- Carries and drives one front wheel of a 20 t rail cart.
- Datum: the wheel's mid-plane, outboard positive.
- Wheel: bore 100, from −60 to 60, pressed on from outboard; key 28 × 16 × 100.
- Bearings: bore 90, from 85 to 125 on both sides.
- Seals: one 110 bore at −81 to −69; one 80 bore at −145 to −135. The outboard seal runs on a separate sleeve on the 90 seat, between wheel and bearing.
- Coupling: bore 45, takes 70 of shaft, stops at −320; key 14 × 9 × 63.
- Load: 55 kN on the wheel, 75 for a moment at an end stop; 1,500 N m at worst, 18 rpm.
- Grease, dust. 60 a year.

Bending peaks under the wheel: 37.5 kN × 105 mm = 3.9 kN m, or 40 MPa in the 100 seat. Torsion peaks in the 45 end: 84 MPa before the keyway's notch effect. 42CrMo4 leaves a margin for that notch. The inside corner at −320 sees the same torsion, and a sharp one would multiply it without a sure limit. So each inside corner at the steps has a radius of 0.8; the one at −320 then peaks at about 185 MPa, which the steel bears.

The diameters step down outboard from a 110 collar, so the wheel slides over the 90 seat and presses up to the collar with 0.08 of interference. The collar also locates the inner bearing and is the seal's track; a cone 6 long leads the lip on. Grooves at ±125 take circlips that hold the bearings.

Inboard, an 80 neck runs through its seal to the coupling's shoulder. The shaft is 523 long, turned from bar between centres, with milled keyways and ground seats.

The coupling key is the weak point. Alone it would see about 390 MPa at 1,500 N m, so the press fit must share the torque. A p6 end may not do that: in an H7 bore it can leave only 0.001 of interference, which grips almost nothing. The 45 end is instead ground 0.03 to 0.04 over the hub's measured bore, so the hub must be at hand before the grinding, and the two stay a pair. With 0.005 lost to roughness and a friction of 0.12, the fit then carries about 1,000 N m, and the key sees some 135 MPa.

CAD program (CadQuery, mm):

```python
"""Right drive axle."""

from math import radians, tan
import cadquery as cq

WHEEL_X = 750
WEB_OFFSET = 100  # each web of a main beam, from the wheel's mid-plane
FLANGE_W = 70
WHEEL_W = 120
WHEEL_BORE, WHEEL_PRESS = 100, 0.08
BEARING_D = 90
BEARING_W = 40
JOURNAL_D = BEARING_D + 0.02
COLLAR_D = 110
NECK_D = 80
SEAL_LEAD = (2.5, 6)  # rise and length of the cone that leads a lip onto its collar
AXLE_BOX_W = FLANGE_W
BACK_WALL = 20
BOX_BACK = WEB_OFFSET - AXLE_BOX_W / 2  # along the axle, from the wheel's mid-plane
BEARING_IN = BOX_BACK + BACK_WALL
BEARING_OUT = BEARING_IN + BEARING_W
CLIP_D = 86.5
CLIP_GROOVE = 3.3
AXLE_END = BEARING_OUT + 8
WHEEL_KEY = (28, 16, 100, 10, 6.4)
COUPLING_KEY = (14, 9, 63, 5.5, 3.8)
STUB_D = 45
STUB_L = 70
STUB_FIT = STUB_D + 0.04  # drawn for a bore of 45.00; ground 0.03 to 0.04 over the hub's measured bore
STEP_R = 0.8  # in the inside corners of the steps; clears the chamfer of 1 in the coupling's bore
CENTRE_HOLE = 6  # depth of the 60 degree centres in the shafts' ends
RIGHT_STUB_X = 430


def turned(points, rounded=()):
    """A half section of (radius, z) points, revolved about z; the rounded ones get the steps' radius."""
    body = cq.Workplane("XZ").polyline(points).close().revolve(360, (0, 0, 0), (0, 1, 0))
    if rounded:
        body = body.edges("%CIRCLE").filter(
            lambda e: any(abs(e.radius() - r) < 1e-3 and abs(e.Center().z - z) < 1e-3 for r, z in rounded)
        ).fillet(STEP_R)
    return body


def shaft_outline(steps):
    """(radius, z) points of a shaft whose steps are (diameter, from z, to z), with a lead-in on every step."""
    points = []
    for k, (d, z0, z1) in enumerate(steps):
        before = steps[k - 1][0] if k else 0
        after = steps[k + 1][0] if k + 1 < len(steps) else 0
        rise, length = SEAL_LEAD if d == COLLAR_D else (1, 1)
        points += [(d / 2 - rise, z0), (d / 2, z0 + length)] if before < d else [(d / 2, z0)]
        points += [(d / 2, z1 - 1), (d / 2 - 1, z1)] if after < d else [(d / 2, z1)]
    return points


WHEEL_STEPS = [(JOURNAL_D, -AXLE_END, -BEARING_IN), (COLLAR_D, -BEARING_IN, -WHEEL_W / 2),
               (WHEEL_BORE + WHEEL_PRESS, -WHEEL_W / 2, WHEEL_W / 2 - 1), (JOURNAL_D, WHEEL_W / 2 - 1, AXLE_END)]
WHEEL_GROOVES = [(CLIP_D, -BEARING_OUT - CLIP_GROOVE, -BEARING_OUT), (CLIP_D, BEARING_OUT, BEARING_OUT + CLIP_GROOVE)]
RIGHT_STUB_AT = RIGHT_STUB_X - WHEEL_X
RIGHT_SHAFT = ([(STUB_FIT, RIGHT_STUB_AT - STUB_L, RIGHT_STUB_AT), (NECK_D, RIGHT_STUB_AT, -AXLE_END), *WHEEL_STEPS],
               WHEEL_GROOVES, [(WHEEL_KEY, WHEEL_BORE, 0), (COUPLING_KEY, STUB_D, RIGHT_STUB_AT - STUB_L / 2)])


def key_seat(key, d, z):
    """The floor of a keyway on a shaft's +x side; the plane's x runs along the shaft."""
    return cq.Plane(origin=(d / 2 - key[3], 0, z), xDir=(0, 0, 1), normal=(1, 0, 0))


def shaft(steps, grooves, keyways):
    start, end, mouth = steps[0][1], steps[-1][2], CENTRE_HOLE * tan(radians(30))
    inside_corners = [(min(a[0], b[0]) / 2, b[1]) for a, b in zip(steps, steps[1:])]
    part = turned([(0, start + CENTRE_HOLE), (mouth, start), *shaft_outline(steps), (mouth, end), (0, end - CENTRE_HOLE)],
                  inside_corners)
    for d, z0, z1 in grooves:
        part = part.cut(turned([(d / 2, z0), (d / 2 + 5, z0), (d / 2 + 5, z1), (d / 2, z1)]))
    for key, d, z in keyways:
        part = part.cut(cq.Workplane(key_seat(key, d, z)).slot2D(key[2], key[0]).extrude(key[1]))
    return part


result = shaft(*RIGHT_SHAFT)
```
